Inside an RF matching box, a wall must separate the 13.56 MHz bay on its right from mains supply and low-voltage wiring on its left, yet pass 38 m³/h of cooling air. It stands between a divider and a rear panel 340 mm apart and between a floor and a removable cover 140 mm apart, and seals to the cover through a foam strip 10 mm wide and 6 mm high that works when squeezed by a third. Its left face carries, measured back from the divider and up from the floor, a 92 mm fan at (272, 70) with screws on an 82.5 mm square, a thermostat at (178, 100) with screws 24 mm apart, a cover switch at (130, 116) with screws 22 mm apart, whose plunger rises to the cover 6 mm from the wall, and the wiring; 200 are needed a year.

A folded aluminium sheet 2 mm thick makes wall and flanges in one piece, and its bare metal earths it at every joint.

The bottom, front and rear flanges turn left, so their clinch nuts and screw ends stay out of the RF bay. The top flange turns right, because on the left it would block the switch plunger. It ends 4.1 mm below the cover, which squeezes the 6 mm foam by 32 percent.

Air passes through 21 slots of 9 x 28 mm with 2 mm bars between them. They open 49 cm², but the fan stands against the wall, and its frame, with an 88 mm bore, a 37 mm hub and 4 mm struts, leaves about 31 cm² of that free, so the air moves at 38 / 3,600 / 0.0031 = 3.4 m/s. One large hole would leave the fan's motor and leads open to the RF field.

Thermostat and switch are screwed into clinch nuts, so no loose nut can fall into the RF bay. Studs for wire clips and a bar for a cable tie, cut with the sheet, hold the wiring.

The part in FreeCAD (millimetres):

```python
"""Partition.

The origin is on the wall's left face, at the divider and 70 mm above the floor; X points right, Y back and Z up.
Places of the product count from a zero 105 mm to the right of this origin, 80 mm in front of it and 75 mm below it.
"""

import FreeCAD as App
import Part
from FreeCAD import Vector

PANEL_H = 150
PANEL_T = 4
MID = PANEL_H / 2
T = 2  # sheet, and its inside bend radius
BEND = 2 * T
DEPTH = 420
WALL_H = 140
FLOOR_Z, TOP_Z = MID - WALL_H / 2, MID + WALL_H / 2
FLANGE = 20
INSET = 12
DIVIDER_Y, PARTITION_X = 78, -105  # walls of the RF bay
GASKET_GAP = 4.1
FAN_VENT_W = 9
VENT_L = 28
VENT_WEB = 2
CLEAR = {3: 3.4, 4: 4.5, 5: 5.5}
CLINCH_HOLE = {3: 4.2, 4: 5.4, 5: 6.4}
COIL_Y = 352
FAN_GRID = 82.5
SWITCH_SCREWS = 22
SWITCH_REACH = 24
THERMOSTAT_SCREWS = 24
CLIP_D = {"Wire clip": 3, "Loom clip": 4, "Mains clip": 5}
CLIP_REACH = 8
LOOM_Z, LOOP_Z = 95, 127
TIE_SLOT = (5, 2.5)
TIE_BAR = 5
X, Y, Z = Vector(1, 0, 0), Vector(0, 1, 0), Vector(0, 0, 1)


def grid(at, dy, dz=0):
    """Two or four places about the middle of a face."""
    return [at + Y * y + Z * z
            for y in ((-dy / 2, dy / 2) if dy else (0,))
            for z in ((-dz / 2, dz / 2) if dz else (0,))]


PARTITION_AT = Vector(PARTITION_X, DIVIDER_Y + T, MID)
PARTITION_L = DEPTH - DIVIDER_Y - T
FAN_AT = Vector(PARTITION_X, COIL_Y, MID)
SWITCH_AT = Vector(PARTITION_X, 210, TOP_Z - SWITCH_REACH)
THERMOSTAT_AT = Vector(PARTITION_X, 258, 105)
FAN_SCREWS = grid(FAN_AT, FAN_GRID, FAN_GRID)
CLIPS = {
    "loop clip": ("Wire clip", Vector(PARTITION_X, 288, LOOP_Z)),
    "fan clip": ("Wire clip", Vector(PARTITION_X, 282, MID)),
    "supply clip": ("Wire clip", Vector(PARTITION_X, 230, 50)),
    "branch clip": ("Loom clip", Vector(PARTITION_X, 140, LOOM_Z)),
}
CLIP_STUDS = [at - Z * (CLIP_D[piece] / 2 + CLIP_REACH) for piece, at in CLIPS.values()]
LOOP_TIE_AT = Vector(PARTITION_X, 365, LOOP_Z)
SEAMS = [  # places, and the way into the sheet
    ([Vector(PARTITION_X + T - INSET, y, FLOOR_Z) for y in (110, 240, 370)], Z),
    (grid(PARTITION_AT + Vector(T - INSET, 0, 0), 0, WALL_H / 2), Y),
    (grid(PARTITION_AT + Vector(T - INSET, PARTITION_L, 0), 0, WALL_H / 2), -Y),
    (grid(SWITCH_AT, SWITCH_SCREWS), X),
    (grid(THERMOSTAT_AT, THERMOSTAT_SCREWS), X),
]


def holes(places, d, into=X, depth=PANEL_T):
    """Holes at places of the product, in the frame of the partition."""
    return [Part.makeCylinder(d / 2, depth, p - PARTITION_AT, into) for p in places]


def slot(at, along, length, width):
    """Round-ended slot through the wall, at a place of the product."""
    middle = at - PARTITION_AT - X * T
    reach, side = along * ((length - width) / 2), X.cross(along) * (width / 2)
    a, b = middle - reach - side, middle + reach - side
    c, d = middle + reach + side, middle - reach + side
    outline = Part.Wire([
        Part.LineSegment(a, b).toShape(),
        Part.Arc(b, middle + along * (length / 2), c).toShape(),
        Part.LineSegment(c, d).toShape(),
        Part.Arc(d, middle - along * (length / 2), a).toShape(),
    ])
    return Part.Face(outline).extrude(X * (3 * T))


def tie_slots(bar, *sides):
    return [slot(bar + Z * (s * (TIE_BAR + TIE_SLOT[1]) / 2), Y, *TIE_SLOT) for s in sides]


def vents(at, columns, width):
    return [slot(at + Y * ((i - (columns - 1) / 2) * (width + VENT_WEB)) + Z * (j * (VENT_L + VENT_WEB)),
                 Z, VENT_L, width)
            for i in range(columns) for j in (-1, 0, 1)]


def folded(normal, width, *corners, t=T):
    """Sheet folded square along a middle line, with an inside radius of one thickness."""
    r = t + t / 2
    sides, starts, ends = [], [], []
    for s in (t / 2, -t / 2):
        side = []
        into = (corners[1] - corners[0]).normalize()
        here = corners[0] + normal.cross(into) * s
        starts.append(here)
        for corner, after in zip(corners[1:-1], corners[2:]):
            out = (after - corner).normalize()
            centre = corner + (out - into) * r
            a = corner - into * r + normal.cross(into) * s
            b = corner + out * r + normal.cross(out) * s
            middle = centre + (into - out).normalize() * (a - centre).Length
            side += [Part.LineSegment(here, a).toShape(), Part.Arc(a, middle, b).toShape()]
            here, into = b, out
        end = corners[-1] + normal.cross(into) * s
        side.append(Part.LineSegment(here, end).toShape())
        ends.append(end)
        sides.append(side)
    outline = Part.Wire(sides[0] + [Part.LineSegment(ends[0], ends[1]).toShape()]
                        + sides[1][::-1] + [Part.LineSegment(starts[1], starts[0]).toShape()])
    face = Part.Face(outline)
    face.translate(normal * (-width / 2))
    return face.extrude(normal * width)


lip, back = (WALL_H - T) / 2, PARTITION_L - T / 2
half = PARTITION_L / 2
partition = folded(Y, PARTITION_L - 2 * BEND,
                   Vector(T - FLANGE, half, -lip), Vector(T / 2, half, -lip),
                   Vector(T / 2, half, lip - GASKET_GAP), Vector(FLANGE, half, lip - GASKET_GAP))
partition = partition.fuse(folded(Z, WALL_H - 2 * (FLANGE + T),
                                  Vector(T - FLANGE, T / 2, 0), Vector(T / 2, T / 2, 0),
                                  Vector(T / 2, back, 0), Vector(T - FLANGE, back, 0))).removeSplitter()

cutters = []
for places, into in SEAMS:
    cutters += holes(places, CLINCH_HOLE[3], into)
cutters += holes(FAN_SCREWS, CLEAR[4])
cutters += holes(CLIP_STUDS, 4)
cutters += tie_slots(LOOP_TIE_AT, 1, -1)
cutters += vents(FAN_AT, 7, FAN_VENT_W)

result = partition.cut(cutters)
Part.show(result)
```
